Cover for the metal core of a prosthetic wrist, to keep sleeves and crumbs out of the gap between forearm and claw. Origin at the wrist centre; x points to the claw and is the twist axis, z is the bend axis.

- The core is a tongue 16 mm thick in z and 19 mm in radius, from x = −13 forward. Behind that is a 26 mm neck, to x = −28.
- The core has an M3 thread on each side at x = −3, starting at y = ±19.
- The cover turns with the core, 90 degrees each way, in the forearm's end. That end is hollowed to 28.3 mm radius about the bend axis as it lies at mid-twist, and stops at x = −12. A 38.3 mm bore round the twist axis leads on from the hollow to the wrist's fixed base, whose face lies at x = −29.7.
- Two claw discs, 21 mm in radius, swing on the bend axis from z = ±8.3 outward.
- At the sides, stay behind x = 6 so that the claw can bend 50 degrees.
- It goes on from the neck's end.
- Only knocks load it. 40 a year.

A cover that twists inside a hollow has to look the same from every angle, so its outside is a ball of 27.5 mm radius. The ball keeps at least 0.8 mm from the forearm at any twist.

The ball alone doesn't keep crumbs and cloth out all round. The hollow is a cylinder, not a ball, so toward ±z at mid-twist the gap at the edge of the forearm's bore opens to √(28.3² + 19.15²) − 27.5 = 6.7 mm. So a round skirt, 37 mm across, runs from the ball's back to x = −28, level with the neck's end. It turns 0.65 mm clear of the 38.3 mm bore and 1.7 mm in front of the fixed base. Toward ±z it ends 0.3 mm short of the bore's edge, which leaves a gap of √(0.65² + 0.3²) = 0.7 mm there.

Inside, a 38.3 mm bore takes the tongue as far back as x = −13, and a 26.3 mm bore fits the neck, so the collar slides on from behind and stops at the step. In front the ball is cut off at x = −5, except for two prongs that run on to x = 5 along the tongue's edges. They are 15 mm thick, thinner than the tongue, so the claw's discs pass outside them. The ball and the skirt are also relieved to 21.3 mm radius round those discs.

An M3 screw goes through each prong into the core, in a 3.4 mm hole with a flat seat for its head.

The loads are small and the shape is curved inside and out, with undercuts for any simple mould. Sintered PA12 makes it in one piece without tools.

The model, in OpenSCAD:

```openscad
// Collar.

$fn = 180;

PLAY = 0.3;  // between printed pieces that move
CLEAR_M3 = 3.4;  // hole for M3
FAR = 120;
COLLAR_R = 27.5;
COLLAR_RIM = -5;
COLLAR_PRONG = 5;
COLLAR_SCREW_X = -3;
COLLAR_SEAT = 26.8;
TONGUE_R = 19;
TONGUE_T = 16;
TONGUE_STEP = -13;
NECK_D = 26;
NECK_END = -28;
COLLAR_SKIRT_D = 37;  // turns in the forearm's 38.3 mm bore
DISC_R = 21;
eps = 0.01;

// A cylinder along x, from x0 to x1.
module cylinder_x(d, x0, x1) {
    translate([x0, 0, 0])
        rotate([0, 90, 0])
            cylinder(d = d, h = x1 - x0);
}

module ball_and_skirt() {
    rotate([0, 90, 0])
        sphere(r = COLLAR_R);
    cylinder_x(COLLAR_SKIRT_D, NECK_END, TONGUE_STEP);  // the skirt closes the gap that the ball leaves toward the hollow's ends
}

// A screw's hole and the seat of its head, with z outward from the seat.
module screw_hole() {
    cylinder(r = 3.2, h = 3);
    translate([0, 0, -10])
        cylinder(d = CLEAR_M3, h = 10 + eps);
}

difference() {
    ball_and_skirt();

    // the prongs' ends
    translate([COLLAR_PRONG, -FAR, -FAR])
        cube([FAR, 2 * FAR, 2 * FAR]);

    // room for the discs on both sides of the tongue
    for (side = [0, 1])
        mirror([0, 0, side]) {
            translate([COLLAR_RIM, -FAR, TONGUE_T / 2 - 0.5])
                cube([FAR, 2 * FAR, FAR]);
            translate([0, 0, TONGUE_T / 2])
                cylinder(r = DISC_R + PLAY, h = FAR);
        }

    // the hollow for the tongue and the bore for the neck
    cylinder_x(2 * TONGUE_R + PLAY, TONGUE_STEP, FAR);
    cylinder_x(NECK_D + PLAY, -FAR, TONGUE_STEP + eps);

    for (s = [1, -1])
        translate([COLLAR_SCREW_X, s * COLLAR_SEAT, 0])
            rotate([-90 * s, 0, 0])
                screw_hole();
}
```
